Along each side of a cabinet's high-voltage compartment, something must close the gap between the side wall and the roof, and hold up one end of a beam that carries a bus bar. The datum is the inner face of the side wall's upturned lip; heights are above the base.

- Lip: top at height 1,199; this piece is welded to it.
- End walls: inner faces 1,006.9 mm apart, tops at 1,245, each with a top flange reaching 27 mm past its inner face.
- Roof seal: 20 mm wide, centred 18 mm from the datum, on a face at height 1,245.
- Beam: 100 mm wide, hung below that face by two M8 bolts 37 mm from the datum. They lie 36 mm to one side and 14 mm to the other side of mid-length; on the opposite side of the cabinet the pattern is reversed.
- Short-circuit load: 0.5 kN per beam end, up or down.
- 3,000 a year, outdoors.

An angle gives both faces that are asked for: a vertical leg to weld to the lip, and a level one for the seal and the beam. I cut it from 3.04 mm mild steel and fold it once.

The vertical leg is 65 mm, so it reaches from 1,245 down to 1,180 and laps the lip by 19 mm. The level leg is 50 mm wide, which holds the seal and, beyond it, the bolt heads. It stops at 476 mm from the middle at each end, just short of the end walls' flanges, so the seal runs over one level. The cut there goes 6.9 mm down, to clear the bend, but the flanges are only 3 mm thick. A plain cut would leave a slot 3.8 mm high and about 27 mm long under each flange, below the seal, through which a wire or water could get into the high-voltage compartment. So each end of the vertical leg has an ear, cut in one with it, that stands 3 mm higher and fills the slot to within 0.8 mm. A slit of 0.8 mm parts the ear from the bend, so that it stays flat when the sheet is folded. Its upper corner next to the end wall is rounded to 3 mm, to fit inside the bend of the wall's flange. The gaps round the ear are welded shut, and so is the 0.5 mm between the level leg's end and the flange, where the weld is ground flush for the seal.

The bolts pull 31 mm from the bend. With 0.5 kN spread over the beam's 100 mm width, that bends the sheet at 500 × 31 / 154 = 100 MPa, well below its yield of 235.

Four 9 mm holes, at 14 and 36 mm to both sides of the middle, let one part serve either side.

CAD program (OpenSCAD, mm):

```openscad
// Roof rail. Closes the compartment under the middle roof, and carries the bus beam
// x = 0 is the inner face of the side wall's lip, with the compartment toward -x; y = 0 is mid-length; z = 0 is the face at height 1,245
// HALF_W, LIP_X and BEAM_BOLT_X count from the cabinet's middle

$fn = 96;

T = 3.04;
BEND = 2 * T;  // outside radius of a bend in 11 gauge
LIP_GAP = 0.8;
CLEAR_8 = 9;  // clearance hole
HALF_W = 1067;
LIP_IN = 22;
LIP_X = HALF_W - LIP_IN - T;
WALL_Y = 506.5;
RAIL_W = 50;
RAIL_DROP = 65;
RAIL_HALF = 476;
TAP_Y = -11;
BEAM_BOLT_X = 1005;
BEAM_BOLT_Y = [-25, 25];
eps = 0.01;

// Everything inside the bend's centre lines, running on past both legs
module core() {
    translate([-2 * RAIL_W, -2 * RAIL_DROP])
        square([2 * RAIL_W - BEND, 2 * RAIL_DROP - BEND]);
}

// The section of the folded sheet, in (x, z)
module section() {
    intersection() {
        translate([-RAIL_W, -RAIL_DROP])
            square([RAIL_W, RAIL_DROP]);
        difference() {
            offset(r = BEND) core();
            offset(r = BEND - T) core();
        }
    }
}

// Stands up from the vertical leg's end, and fills the slot under the end wall's flange but for the weld's gap, in (y, z)
module ear() {
    intersection() {
        translate([RAIL_HALF + LIP_GAP, -2 * BEND])
            square(RAIL_W);
        offset(r = T)  // the corner fits inside the bend of the wall's flange
            translate([0, -RAIL_DROP])
                square([WALL_Y - 2 * T, RAIL_DROP - 2 * T - LIP_GAP]);
    }
}

module rail() {
    difference() {
        rotate([90, 0, 0])
            linear_extrude(height = 2 * (WALL_Y - T), center = true)
                section();

        // The top flange and the bend stop short of the ends
        for (s = [0, 1])
            mirror([0, s, 0])
                translate([-RAIL_W - eps, RAIL_HALF, -BEND - LIP_GAP])
                    cube([RAIL_W + 2 * eps, WALL_Y - RAIL_HALF, BEND + LIP_GAP + eps]);

        // Bus beam bolts
        for (y = BEAM_BOLT_Y, side = [-1, 1])
            translate([BEAM_BOLT_X - LIP_X, side * (TAP_Y + y), -T - eps])
                cylinder(d = CLEAR_8, h = T + 2 * eps);
    }

    // Ears under the end walls' flanges
    for (s = [0, 1])
        mirror([0, s, 0])
            translate([-T, 0, 0])
                rotate([90, 0, 90])
                    linear_extrude(height = T)
                        ear();
}

rail();
```
